Design a SCARA robot's forearm; 500 a year, indoors. Datum: elbow axis, underside; x toward the tool, z up.

- Elbow gear, from below: 60 mm spigot, face z 9, sixteen M3 on 54 mm. Motor adapter above: 40 mm spigot, flange z 21, four M4 on 70 mm.
- Gauge pin for the elbow's zero, from below: 4 mm, 8 mm deep, 45 mm from the axis at 60 degrees from x.
- x 175: spline nut, 42 mm ring, 28 mm tail to z −13.4, six M3 on 48 mm; 76 mm housing, four M4 on 69 mm at ±35 and ±100 degrees from x, with a 3 mm dowel at 0. Both seat at z 18. Rubber tip below z −18.
- x 86: buffer cushion, 32 × 20 mm.
- x 123.4: idler block, 28 mm boss 14 mm deep, sliding ±2 mm; M4 at y ±21.
- Motor posts: M4 at x 41, 55, 69, 83, y ±31.
- Cover: 91 mm inside, on z 24; side screws x 22, 162, z 31. Bracket screws x 31, 93, z 30.

Loads: 180 N at the nut; in a fault, 4 kN upward at the tip, 4 kN downward on the housing's seat, or 3.2 kN sideways at the cushion.

So many seats at different depths call for a thick floor rather than a thin shell. I make it a sand casting in A356-T6, 265 × 95 mm, with a 21 mm floor and the seats milled. 500 a year doesn't repay a die.

A rim 6.2 mm thick rises to z = 36. It stiffens the arm, locates the cover and takes the side screws. The elbow gear bolts to a 6 mm web between its seat and the motor's well. The cushion's hole keeps a 2 mm lip below, and 5.5 mm of wall toward the idler's slot.

The nose is thinnest round the nut's tail, at 2.3 mm. That still leaves 230 mm², so 4 kN gives 17 MPa. Taken as steady, either blow of 4 kN puts about 100 MPa on the rim's top where the cast pocket crosses at x = 54, and about 125 where the bracket's screws pierce the rim at x = 31; the downward one puts it in tension. As cast, A356 would yield at about 85 MPa, hence the T6, which yields at 165 or more. Nearer the elbow the gear shares the load, but this sum can't tell by how much. Without that help it gives about 175 at x = 22, where the cover's screws pierce the rim and the gear's bores open the floor: more than the T6 is sure to bear. The blow is short, but I want it tested, with the arm on its gear and in both directions.

The model, in CadQuery:

```python
"""Outer arm."""

import math
import cadquery as cq

OUTER_LENGTH = 175
PITCH = {3: 0.5, 4: 0.7, 5: 0.8, 6: 1, 8: 1.25}
TAP_DRILL = {3: 2.5, 4: 3.3, 5: 4.2, 6: 5}
CLEAR = {3: 3.4, 4: 4.5, 5: 5.5, 8: 9}
COUNTERBORE = {3: 6, 4: 7.5, 5: 9.5}
COUNTERSINK = {3: 6.8, 4: 9}
LEAD_IN = 0.5
REAM_STOCK, REAM_SHORT = 0.2, 0.7  # a reamed hole is drilled so much smaller and deeper
DOWEL_FIT = 0.02  # a dowel is so much tight in the lower piece, and free in the upper
ZERO_PIN = 4  # a gauge pin through two reamed holes holds an axis at its zero while the encoder is set
DRAFT = 1  # on the sand castings
ELBOW_GEAR = {"spigot": 60, "inner_pcd": 54}
GEAR_INNER_BOLTS = 16
FRAME_60 = {"pcd": 70}
NUT = {"ring": 42, "flange_high": 5, "ring_long": 18, "pcd": 48, "tail": 28, "nose": 10}
SPLINE_NUT_LONG = 46.4
ELBOW_ZERO_R = 45
ELBOW_ZERO_ANGLE = 60
ELBOW_ZERO_DEEP = 8
OUTER_R, OUTER_REAR, OUTER_HIGH, OUTER_EDGE = 47.5, 5, 24, 3  # OUTER_REAR: centre of the rear round
NOSE_ROOT_D = 38
NOSE_END_D = 30
NOSE_LONG = 26
NOSE_BORE = 18
BUMPER_THICK = 8
NOSE_CAST = NOSE_LONG - BUMPER_THICK
BUMPER_D = NOSE_END_D + (NOSE_ROOT_D - NOSE_END_D) * BUMPER_THICK / NOSE_LONG
RIM_R, RIM_TOP, RIM_START, TRAY_R, TRAY_FLOOR = 45.2, 36, 12, 39, 21  # under the cover
GEAR_SEAT, GEAR_WEB, GEAR_WELL_D, GEAR_BORE = 9, 15, 61, 40
WELL_X, WELL_LONG, WELL_WIDE, WELL_FLOOR = 54, 20, 42, 7  # cast pocket
BUFFER_X = 86
CUSHION = {"d": 32, "lip": 2, "mouth": 27, "tight": 0.4}  # tight in the arm and on the pin
NUT_SEAT = 18  # spline nut and nut housing stand here
HOUSING_D = 76
HOUSING_PCD = 69
HOUSING_GRIP = 12
HOUSING_DOWEL = {"d": 3, "long": 12, "angle": 0}
SPLINE_FACE = NUT_SEAT + NUT["flange_high"] + NUT["nose"]
SIDE_SCREW_X, SIDE_SCREW_Z = (22, 162), 31
BELT_PITCH = 3
PINION = {"teeth": 18}
SPLINE_PULLEY = {"teeth": 60}
SPLINE_BELT = {"long": 228}
BLOCK = {"boss": 28, "deep": 14, "screws": 21, "slide": 2, "grip": 10.2, "way": 9.6}  # slid and clamped from under the arm
ROLL_POST_X, LIFT_POST_X, POST_Y, POST_SCREWS = 48, 76, 31, 7


def pitch_r(pulley):
    return pulley["teeth"] * BELT_PITCH / (2 * math.pi)


def centres(belt, small, large):
    """Centre distance that a stock belt gives."""
    free = belt["long"] - math.pi * (pitch_r(small) + pitch_r(large))
    return round((free + math.sqrt(free**2 - 8 * (pitch_r(large) - pitch_r(small)) ** 2)) / 4, 1)


IDLER_X = OUTER_LENGTH - centres(SPLINE_BELT, PINION, SPLINE_PULLEY)
BLOCK_WELL = TRAY_FLOOR - BLOCK["deep"] - 4.2
LEG_X = 62
LEG_FOOT_SCREWS = (-31, 31)
LEG_FOOT_Z = 9
ORIGIN = [(0, 0)]


def circle_of(pcd, count, start=0, x=0):
    angles = [math.radians(start + 360 * k / count) for k in range(count)]
    return [(x + pcd / 2 * math.cos(a), pcd / 2 * math.sin(a)) for a in angles]


def bore(d, z0, z1, at=ORIGIN):
    return cq.Workplane("XY", origin=(0, 0, z0)).pushPoints(at).circle(d / 2).extrude(z1 - z0)


def sink(d, wide, z, way, at=ORIGIN):
    """A 90 degree cone from the diameter wide at z down to d; the sign of way points into the metal."""
    cone = cq.Solid.makeCone(wide / 2, d / 2, (wide - d) / 2, cq.Vector(0, 0, z), cq.Vector(0, 0, math.copysign(1, way)))
    return cq.Workplane("XY").pushPoints(at).eachpoint(lambda loc: cone.moved(loc))


def seat(d, mouth, floor, at=ORIGIN):
    """A fitted bore with its lead-in: H6 for the spigots of elbow gear and motor adapter, H7 for the rest."""
    return bore(d, mouth, floor, at).union(sink(d, d + 2 * LEAD_IN, mouth, floor - mouth, at))


def drill_depth(m, deep):
    return round(deep + 2 * PITCH[m], 1)


def tapped(m, z, deep, at):
    """A blind thread from the face at z; deep is signed."""
    drill = bore(TAP_DRILL[m], z, z + math.copysign(drill_depth(m, abs(deep)), deep), at)
    return bore(m, z, z + deep, at).union(drill)


def reamed(d, z, deep, at):
    """An H7 pin hole from the face at z, with its lead-in; deep is signed."""
    drill = bore(round(d - REAM_STOCK, 1), z, z + deep + math.copysign(REAM_SHORT, deep), at)
    return bore(d, z, z + deep, at).union(sink(d, d + LEAD_IN, z, deep, at)).union(drill)


def oblong(x0, x1, r, z0, z1):
    return cq.Workplane("XY", origin=((x0 + x1) / 2, 0, z0)).slot2D(x1 - x0 + 2 * r, 2 * r).extrude(z1 - z0)


def inner_bolts(gear):
    return circle_of(gear["inner_pcd"], GEAR_INNER_BOLTS, 180 / GEAR_INNER_BOLTS)


def motor_bolts(frame, x=0):
    return circle_of(frame["pcd"], 4, 45, x)


def posts(x=0):
    return [(x + i * POST_SCREWS, j * POST_Y) for i in (-1, 1) for j in (-1, 1)]


def nut_bolts(x=0):
    return circle_of(NUT["pcd"], 6, 0, x)


def housing_bolts(x=0):
    return [(x + HOUSING_PCD / 2 * math.cos(math.radians(a)), HOUSING_PCD / 2 * math.sin(math.radians(a))) for a in (-100, -35, 35, 100)]


def housing_pin(x=0):
    return circle_of(HOUSING_PCD, 1, HOUSING_DOWEL["angle"], x)


def elbow_zero(x=0):
    return circle_of(2 * ELBOW_ZERO_R, 1, ELBOW_ZERO_ANGLE, x)


BLOCK_BOLTS = [(IDLER_X, -BLOCK["screws"]), (IDLER_X, BLOCK["screws"])]
THREAD_DEEP = {"elbow_motor": 11.5, "post": 12.5, "nut": 8.5}


def outer_skin():
    long, wide = OUTER_LENGTH - OUTER_REAR + 2 * OUTER_R, 2 * OUTER_R
    narrow = 2 * OUTER_HIGH * math.tan(math.radians(DRAFT))
    cone = cq.Solid.makeCone(BUMPER_D / 2, NOSE_ROOT_D / 2, NOSE_CAST, cq.Vector(OUTER_LENGTH, 0, -NOSE_CAST))
    return (
        cq.Workplane("XY", origin=((OUTER_REAR + OUTER_LENGTH) / 2, 0, 0))
        .slot2D(long - narrow, wide - narrow)
        .workplane(offset=OUTER_HIGH)
        .slot2D(long, wide)
        .loft(ruled=True)
        .faces("<Z")
        .edges()
        .fillet(OUTER_EDGE)
        .union(cq.Workplane(obj=cone))
        .edges(cq.selectors.NearestToPointSelector((OUTER_LENGTH, 0, 0)))
        .fillet(OUTER_EDGE)
    )


def well():
    """The cast pocket under the roll motor."""
    high = OUTER_HIGH - WELL_FLOOR
    inset = high * math.tan(math.radians(2))
    floor = cq.Sketch().rect(WELL_LONG - 2 * inset, WELL_WIDE - 2 * inset).vertices().fillet(6 - inset)
    mouth = cq.Sketch().rect(WELL_LONG, WELL_WIDE).vertices().fillet(6)
    return (
        cq.Workplane("XY", origin=(WELL_X, 0, WELL_FLOOR))
        .placeSketch(floor, mouth.moved(cq.Location((0, 0, high))))
        .loft(ruled=True)
        .faces("<Z")
        .edges()
        .fillet(3)
    )


nose, tail = [(OUTER_LENGTH, 0)], SPLINE_FACE - SPLINE_NUT_LONG
rim = oblong(0, OUTER_LENGTH, RIM_R, OUTER_HIGH, RIM_TOP).cut(
    cq.Workplane("XY", origin=(-RIM_R, -RIM_R, OUTER_HIGH)).box(RIM_R + RIM_START, 2 * RIM_R, RIM_TOP - OUTER_HIGH, centered=False)
)
arm = outer_skin().union(rim).cut(oblong(0, OUTER_LENGTH, TRAY_R, TRAY_FLOOR, RIM_TOP)).cut(well())

# elbow gear and motor
arm = (
    arm.cut(seat(ELBOW_GEAR["spigot"], 0, GEAR_SEAT))
    .cut(bore(GEAR_WELL_D, TRAY_FLOOR, GEAR_WEB))
    .cut(seat(GEAR_BORE, GEAR_WEB, GEAR_SEAT))
    .cut(bore(CLEAR[3], GEAR_SEAT, GEAR_WEB, inner_bolts(ELBOW_GEAR)))
    .cut(tapped(4, TRAY_FLOOR, -THREAD_DEEP["elbow_motor"], motor_bolts(FRAME_60)))
    .cut(seat(CUSHION["d"] - CUSHION["tight"], TRAY_FLOOR, CUSHION["lip"], [(BUFFER_X, 0)]))
    .cut(bore(CUSHION["mouth"], 0, CUSHION["lip"], [(BUFFER_X, 0)]))
    .cut(reamed(ZERO_PIN, 0, ELBOW_ZERO_DEEP, elbow_zero()))
)

# motor posts and idler block
arm = arm.cut(tapped(4, TRAY_FLOOR, -THREAD_DEEP["post"], posts(ROLL_POST_X) + posts(LIFT_POST_X))).cut(
    oblong(IDLER_X - BLOCK["slide"], IDLER_X + BLOCK["slide"], BLOCK["boss"] / 2 + 0.1, BLOCK_WELL, TRAY_FLOOR)
)
for wide, top in ((CLEAR[4], TRAY_FLOOR), (BLOCK["way"], TRAY_FLOOR - BLOCK["grip"])):
    arm = arm.cut(cq.Workplane("XY").pushPoints(BLOCK_BOLTS).slot2D(2 * BLOCK["slide"] + wide, wide).extrude(top))

# spline nut and nut housing
arm = (
    arm.cut(seat(HOUSING_D, TRAY_FLOOR, NUT_SEAT, nose))
    .cut(seat(NUT["ring"], NUT_SEAT, NUT_SEAT + NUT["flange_high"] - NUT["ring_long"] - 0.5, nose))
    .cut(bore(NUT["tail"] + 1, tail - 0.6, NUT_SEAT, nose))
    .cut(bore(NOSE_BORE, -NOSE_CAST, tail, nose))
    .cut(tapped(3, NUT_SEAT, -THREAD_DEEP["nut"], nut_bolts(OUTER_LENGTH)))
    .cut(reamed(HOUSING_DOWEL["d"] - DOWEL_FIT, NUT_SEAT, -HOUSING_DOWEL["long"] / 2, housing_pin(OUTER_LENGTH)))
    .cut(bore(CLEAR[4], 0, NUT_SEAT, housing_bolts(OUTER_LENGTH)))
    .cut(bore(COUNTERBORE[4], 0, NUT_SEAT - HOUSING_GRIP, housing_bolts(OUTER_LENGTH)))
)

# through the rim: cover and bracket
arm = arm.cut(cq.Workplane("XZ").pushPoints([(x, SIDE_SCREW_Z) for x in SIDE_SCREW_X]).circle(4 / 2).extrude(RIM_R, both=True))
for side in (1, -1):
    face = cq.Plane(origin=(0, -side * RIM_R, 0), xDir=(1, 0, 0), normal=(0, -side, 0))
    feet = [(LEG_X + x, side * (TRAY_FLOOR + LEG_FOOT_Z)) for x in LEG_FOOT_SCREWS]
    arm = (
        arm.copyWorkplane(cq.Workplane(face))
        .pushPoints(feet)
        .cskHole(CLEAR[4], COUNTERSINK[4], 90, depth=RIM_R - TRAY_R + 1)
    )

result = arm
```
